This block carries a belt pulley in the end of an extruded frame; one serves each end, 800 a year. Datum: the pulley's axis and mid-width, y toward the carriage.

- Frame pocket: 53 wide, 65 long and centred on the axis, inner corners radius 6, floor 24 below, frame top 28 above. A channel 28 wide and 4 deep runs along the middle of the floor, for the belt and the pulley's flanges.
- Pulley: 26.2 wide, flanges 51 across. It is fitted from above.
- Two bearings, 37 x 7, with inner faces 16 either side of the middle. They must line up.
- Belt, 22 wide: tooth tips 21.2 above and below the axis, running toward +y.
- Side covers: M4 at 38 up by 28 along. Each has a 37 mm spigot, which enters the bearing's seat by 3.2 and keeps the bearing in.
- A reducer mount seats on one side. Its four M4 screws, at 32 up by 50 along, are driven from the other side.
- A bumper with an M4 stud, 6 long, faces +y, 9.5 above the axis.
- The frame's end cap or plate: two M4 screws into the -y face, 20.5 either side of the middle and 8.5 above the axis.

Belt load is up to 2,000 N toward +y.

Two bearings in line is the hard requirement, so the pulley slot is cut first, and the 37 mm seat is then bored straight through both cheeks in one pass. Cut later, the slot would let the cheeks spring and tilt the finished seats. The block is milled from 6061: bore and faces would need machining on a casting too.

The block is 52.9 wide. The 27.6 mm slot leaves 0.7 mm on each side of the pulley and two cheeks of 12.65 mm. A cross wall 6 mm thick joins the cheeks on the carriage side and takes the bumper's stud. It ends 20 mm above and below the axis, 1.2 mm short of the belt's teeth.

Belt load presses the +y face against the pocket's end. The corners there have a radius of 6.2, so they clear the pocket's 6 and the flat faces meet. The mount's screws pass the far cheek through 7.5 mm holes, just outside the flanges, and their heads bear on 6 mm of the near cheek. The two holes on the carriage side also groove the cross wall 2.25 mm deep, which leaves 3.75 mm there.

The model, in build123d:

```python
"""Pulley housing. About the pulley's axis, +y toward the stroke. It fills the pocket flush."""

import math
from build123d import *

BODY_H, AXIS_Z = 64, 36
POCKET_W, POCKET_L, POCKET_R, POCKET_Z = 53, 65, 6, 12
END_TOP = (20.5, 44.5)
END_THREAD = 11
PITCH = {3: 0.5, 4: 0.7, 5: 0.8, 6: 1}
TAP_DRILL = {3: 2.5, 4: 3.3, 5: 4.2, 6: 5}
CLEAR = {3: 3.4, 4: 4.5, 5: 5.5}
ACCESS_D = 7.5
LEAD_IN = 0.5
BEARING = (25, 37, 7)
HOUSING_W, HOUSING_R, HOUSING_SLOT, HOUSING_STEP, CROSS_T = POCKET_W - 0.1, POCKET_R + 0.2, 27.6, 36, 6
CROSS_Z = 20  # the cross wall's half height, between the belt's two runs
COVER_SCREWS, COVER_THREAD = (38, 28), 8  # spacing up and along
MOUNT_SCREWS = (32, 50)
MOUNT_GRIP = 6
BUMPER_Z = 45.5
HIGH = (Align.CENTER, Align.CENTER, Align.MAX)
SIDES = (1, -1)


def facing(way, *points):
    """Places whose z points out of a face."""
    return Locations(*[Plane(origin=p, z_dir=way) for p in points])


def round_part(*outline):
    """A body of revolution about z, from (radius, z) corners."""
    with BuildPart() as body:
        with BuildSketch(Plane.XZ):
            Polygon(*outline, align=None)
        revolve(axis=Axis.Z)
    return body.part


def drilled(d, depth):
    """A blind hole with the point of a 140 degree drill."""
    return round_part((0, 0), (0, -depth - d / 2 * math.tan(math.radians(20))), (d / 2, -depth), (d / 2, 0))


def core_depth(size, depth):
    return depth + math.ceil(3 * PITCH[size])


def tapped(size, depth):
    """A blind thread, at its major diameter, with its core hole."""
    with BuildPart() as hole:
        add(drilled(TAP_DRILL[size], core_depth(size, depth)))
        Cylinder(size / 2, depth, align=HIGH)
    return hole.part


def slab(x, y, z):
    """A box between two x, two y and two z."""
    with BuildPart() as box:
        with Locations((sum(x) / 2, sum(y) / 2, sum(z) / 2)):
            Box(abs(x[1] - x[0]), abs(y[1] - y[0]), abs(z[1] - z[0]))
    return box.part


def both_sides(half):
    """An outline from its right half."""
    return [*half, *[(-x, z) for x, z in reversed(half) if x]]


def corners(size):
    return [(a * size[0] / 2, b * size[1] / 2) for b in SIDES for a in SIDES]


top, bottom, half = BODY_H - AXIS_Z, POCKET_Z - AXIS_Z, POCKET_L / 2
slot = (-HOUSING_SLOT / 2, HOUSING_SLOT / 2)
with BuildPart() as housing:
    with BuildSketch(Plane.XY.offset(bottom)) as plan:
        Rectangle(HOUSING_W, POCKET_L)
        fillet(plan.vertices().group_by(Axis.Y)[-1], HOUSING_R)
    extrude(amount=top - bottom)
    chamfer(housing.edges().group_by(Axis.Z)[0], LEAD_IN)
    with BuildSketch(Plane.XZ):
        Polygon(*both_sides([(HOUSING_STEP / 2 - 1, top - 1), (HOUSING_STEP / 2, top)]), align=None)
    extrude(amount=half, both=True, mode=Mode.SUBTRACT)
    # room for the pulley, and for the belt over and under the cross wall
    add(slab(slot, (-half, half - CROSS_T), (bottom, top)), mode=Mode.SUBTRACT)
    add(slab(slot, (0, half), (CROSS_Z, top)), mode=Mode.SUBTRACT)
    add(slab(slot, (0, half), (bottom, -CROSS_Z)), mode=Mode.SUBTRACT)
    # H7 seat for two 6805 bearings and the spigots, with its lead-ins
    r, w = BEARING[1] / 2, HOUSING_W / 2
    add(round_part((0, -w), (r + LEAD_IN, -w), (r, LEAD_IN - w), (r, w - LEAD_IN), (r + LEAD_IN, w), (0, w)), rotation=(0, 90, 0), mode=Mode.SUBTRACT)
    for side in SIDES:
        with facing((side, 0, 0), *[(side * w, y, z) for z, y in corners(COVER_SCREWS)]):
            add(tapped(4, COVER_THREAD), mode=Mode.SUBTRACT)
    # the mount's screws pass the far cheek and the pulley, and bear in the cheek on the motor's side; at the idler these holes stay empty
    with facing((-1, 0, 0), *[(-w, y, z) for z, y in corners(MOUNT_SCREWS)]):
        CounterBoreHole(CLEAR[4] / 2, ACCESS_D / 2, HOUSING_W - MOUNT_GRIP)
    with facing((0, -1, 0), *[(side * END_TOP[0], -half, END_TOP[1] - AXIS_Z) for side in SIDES]):
        add(tapped(4, END_THREAD), mode=Mode.SUBTRACT)
    with facing((0, 1, 0), (0, half, BUMPER_Z - AXIS_Z)):
        Hole(2, CROSS_T)

result = housing.part
```
